Job: connect a robot's upper-arm tube to the elbow housing so that a fitter can take the elbow off without pulling any screw right out.

z = 0 is the housing's face, z toward the tube. The face is Ø116 with a bore Ø92, 8.5 mm deep. Ten M4 hexagon screws stand in it on a Ø102 circle, at 30 to 150° in steps of 30° on both sides of zero. Each has a captive Ø9 washer, held close under its head; head and washer are 3.6 mm high. A spanner must reach them from the side. A radial M4 set screw at 180°, z = -4, fixes the angle.

An existing split ring and a rubber band cover the spanner's gap. The band grips a neck Ø114 x 2.

Tube: aluminium, Ø107.95, its end bored to Ø102.5 for 28 mm. Wires need a 30 mm passage. Load: 150 N m at the elbow's axis, 68 mm beyond the face, plus 250 N of weight. 1,500 a year.

The screws stay in the housing, so the fitting has to pass over their heads. Its rim, Ø117 x 3, has ten keyholes: Ø9.5 for the washers, leading into 4.5 mm slots. A 12° twist brings the shanks home.

Behind the rim a groove, 4.5 mm wide, leaves 0.9 mm over heads and washers. Its floor is Ø90, 1.5 mm inside the washers. After the groove come the band's neck, Ø114 x 2, and a Ø117 shoulder that stops the tube at z = 11.

At the face the load is 150 + 250 x 0.068 = 167 N m. Under the groove the bore narrows to Ø80, which leaves a 5 mm wall and 167,000 / 26,900 = 6 MPa.

A spigot Ø91.92 x 8, notched 4.2 mm wide for the set screw, centres the joint. A plug Ø102.3 x 26 is bonded into the tube, with a radial M4 screw as a second hold. Rings and grooves suit a lathe: turned from 6061-T6, then the keyholes are milled.

The part in OpenSCAD (millimetres):

```openscad
// Elbow fitting.

$fn = 96;
eps = 0.01;

CLEARANCE = 4.5;
LEAD_IN = 0.5;
EDGE_BREAK = 0.3;
PILOT_PLAY = 0.08;
PLUG_PLAY = 0.2;
BAND_WALL = 1.5;
NECK = 2;
RING_ANGLES = [for (side = [1, -1], a = [30:30:150]) side * a];  // five coupling screws on each side
KEYHOLE = 9.5;
KEYHOLE_TWIST = 12;
SPIGOT_WALL = 3;

d = 117;
r = d / 2;
m = 4;  // thread of the coupling and gear screws
rim = 3;
gap = 4.5;  // room for the spanner at the seam
spigot_d = 92;
ring_pcd = 102;
start_z = rim + gap;
spigot = 2 * m;

UPPER_TUBE_D = 107.95;
UPPER_TUBE_WALL = 3.175;
TUBE_PLUG = 26;  // bonded length
PLUG_WALL = 5;
TUBE_SCREW_AT = 8;
TUBE_SIZING = 0.9;

function xy(p) = [p[0], p[1]];
function toward(a, b, distance) = a + distance * (b - a) / norm(b - a);

// The corners of a half section; a third number chamfers its corner.
function chamfered(points) = let (n = len(points)) [
    for (i = [0:n - 1])
        let (p = points[i], here = xy(p))
        each len(p) > 2
            ? [for (j = [i + n - 1, i + 1]) toward(here, xy(points[j % n]), p[2])]
            : [here]
];

// A slot along the pitch circle that ends in a hole for the screw head.
module keyhole() {
    pitch_r = ring_pcd / 2;
    half = CLEARANCE / 2;
    steps = 12;
    polygon([
        for (i = [0:steps])
            let (a = KEYHOLE_TWIST * i / steps) (pitch_r + half) * [cos(a), sin(a)],
        for (i = [steps:-1:0])
            let (a = KEYHOLE_TWIST * i / steps) (pitch_r - half) * [cos(a), sin(a)],
        for (i = [1:47])
            let (a = 180 + 180 * i / 48) [pitch_r + half * cos(a), half * sin(a)]
    ]);
    rotate(KEYHOLE_TWIST) translate([pitch_r, 0]) circle(d = KEYHOLE);
}

// Ten keyholes through a rim that lies on z = 0.
module keyholes() {
    translate([0, 0, -eps])
        linear_extrude(rim + 2 * eps)
            for (angle = RING_ANGLES) rotate(angle) keyhole();
}

module locating_notch() {
    translate([-spigot_d / 2 - 2 * SPIGOT_WALL, -(m + 0.2) / 2, -1 - spigot])
        cube([4 * SPIGOT_WALL, m + 0.2, spigot]);
}

keyhole_end = start_z + NECK + 1.5;  // face to tube

module tube_screw() {
    translate([UPPER_TUBE_D / 2, 0, keyhole_end + TUBE_SCREW_AT])
        rotate([0, -90, 0]) cylinder(d = 4, h = 9);
}

// The end of the fitting that is bonded into the tube.
sized_bore = UPPER_TUBE_D - 2 * UPPER_TUBE_WALL + TUBE_SIZING;
plug_r = (sized_bore - PLUG_PLAY) / 2;
plug_bore_r = round(plug_r - PLUG_WALL);
plug_top = keyhole_end + TUBE_PLUG;

// The screw heads lie in a groove behind the rim, which slide ring and band cover.
spigot_r = (spigot_d - PILOT_PLAY) / 2;
mouth_r = spigot_d / 2 - SPIGOT_WALL;
groove_r = spigot_d / 2 - 1;
neck_r = r - BAND_WALL;
waist_r = groove_r - 5;

ELBOW_FITTING = [
    [waist_r, 0, 1],
    [mouth_r, 0],
    [mouth_r, -spigot, EDGE_BREAK],
    [spigot_r, -spigot, LEAD_IN],
    [spigot_r, 0],
    [r, 0, EDGE_BREAK],
    [r, rim],
    [groove_r, rim],
    [groove_r, start_z],
    [neck_r, start_z],
    [neck_r, start_z + NECK],
    [r, start_z + NECK],
    [r, keyhole_end, 0.8],
    [plug_r, keyhole_end],
    [plug_r, plug_top, 1],
    [plug_bore_r, plug_top, 1],
    [plug_bore_r, keyhole_end + 5],
    [waist_r, keyhole_end + 5, 1]
];

module elbow_fitting() {
    difference() {
        rotate_extrude($fn = 288) polygon(chamfered(ELBOW_FITTING));
        keyholes();
        locating_notch();
        tube_screw();
    }
}

elbow_fitting();
```
